- The clear pressure plate in the hinged lid of a vacuum centrifuge; the user watches samples through it.
- Datum: chamber axis, and the sealing face as z = 0; y rearwards.
- Gasket: touches the sealing face on a 160.5 mm radius. Full vacuum below, air above: 8.1 kN.
- Lid frame: rests on a seat at z = 17 and has a 291 mm round opening. Four 8 mm bosses reach 11 mm down from the seat at (±120, −148) and (±50, 168); 3.9 mm screws enter them from below.
- Hinge leaves: bolted on at x = ±90, M5 at y = 151 and 172, z = 8.5. Hinge axis at y = 187.
- Latch tongue: under the front, M4 at (−96, −168) and (−107, −168).
- The open lid takes 50 N at its front edge, 406 mm from the hinge axis.
- Warm water and ethanol vapour. 800 a year.

Clear, tough and able to hold threads: that points to cast acrylic, 20 mm thick, routed from sheet.

- As a simply supported plate it sees 1.26 × 0.1 × 160.5² / 20² = 8.1 MPa. Cast sheet may be 2.4 mm thinner, which gives 10.5 MPa. A 15 mm sheet would reach 14.4.
- Because thickness varies, the seat is cut 17 mm above the sealing face. Only the middle, 290 mm across, keeps the full sheet.
- The disc, 168 mm in radius, covers the gasket with margin. Square aprons at front and rear hold the screws outside the seal.
- Counterbores of 9 mm take the frame's bosses and leave 6 mm under them.
- The hinge holes are 20 mm deep. The 50 N push, 380 mm from the screws, puts 50 × 380 / 2 / 21 = 452 N on each, or on average 5.3 MPa over 17 mm of thread.

Ethanol vapour can craze acrylic, so this needs a life test.

CAD program (CadQuery, mm):

```python
"""Window."""

import math
import cadquery as cq

CLEAR = {3: 3.4, 4: 4.5, 5: 5.5, 6: 6.6}  # clearance holes
SIGHT_R = 145.5
WINDOW_T, WINDOW_SEAT, WINDOW_R, APRON = 20, 17, 168, (90, 179)  # the seat is cut from the sealing face, whatever the sheet's thickness
BOSS_H, BOSS_BORE = 11, 9
WINDOW_HOLES = [(s * x, y) for s in (-1, 1) for x, y in ((120, -148), (50, 168))]
LATCH_X, LATCH_Y = -83, -168
TONGUE_HOLES = [(LATCH_X - x, LATCH_Y) for x in (13, 24)]
LEAF_Y = (151, APRON[1] - 7)


def window_outline():
    # aprons for the screws
    low_x, low_y = 262 / 2, -182
    high_x, high_y = APRON
    low_meet = -math.sqrt(WINDOW_R**2 - low_x**2)
    high_meet = math.sqrt(WINDOW_R**2 - high_x**2)
    return (
        cq.Workplane("XY")
        .moveTo(-low_x, low_y)
        .lineTo(low_x, low_y)
        .lineTo(low_x, low_meet)
        .threePointArc((WINDOW_R, 0), (high_x, high_meet))
        .lineTo(high_x, high_y)
        .lineTo(-high_x, high_y)
        .lineTo(-high_x, high_meet)
        .threePointArc((-WINDOW_R, 0), (-low_x, low_meet))
        .close()
    )


CROWN_R, LEAF_HOLE = SIGHT_R - 0.5, (5, 20)  # the window's uncut middle; thread and depth for the hinge leaves

window = window_outline().extrude(WINDOW_SEAT)
for row, r in ((3, 3), (2, 7), (1, 10), (0, 10)):
    window = window.edges("|Z").edges(f">>Y[{row}]").fillet(r)

crown = cq.Workplane("XY").circle(CROWN_R).extrude(WINDOW_T)
window = window.union(crown)

window = (
    window.copyWorkplane(cq.Workplane("XY", origin=(0, 0, WINDOW_SEAT)))
    .pushPoints(WINDOW_HOLES)
    .cboreHole(CLEAR[4], BOSS_BORE, BOSS_H)
)

tongue_holes = cq.Workplane("XY").pushPoints(TONGUE_HOLES).circle(2).extrude(13)
window = window.cut(tongue_holes)

for s in (1, -1):
    leaf_holes = (
        cq.Workplane("YZ", origin=(s * APRON[0], 0, WINDOW_SEAT / 2))
        .pushPoints([(y, 0) for y in LEAF_Y])
        .circle(LEAF_HOLE[0] / 2)
        .extrude(-s * LEAF_HOLE[1])
    )
    window = window.cut(leaf_holes)

result = window
```
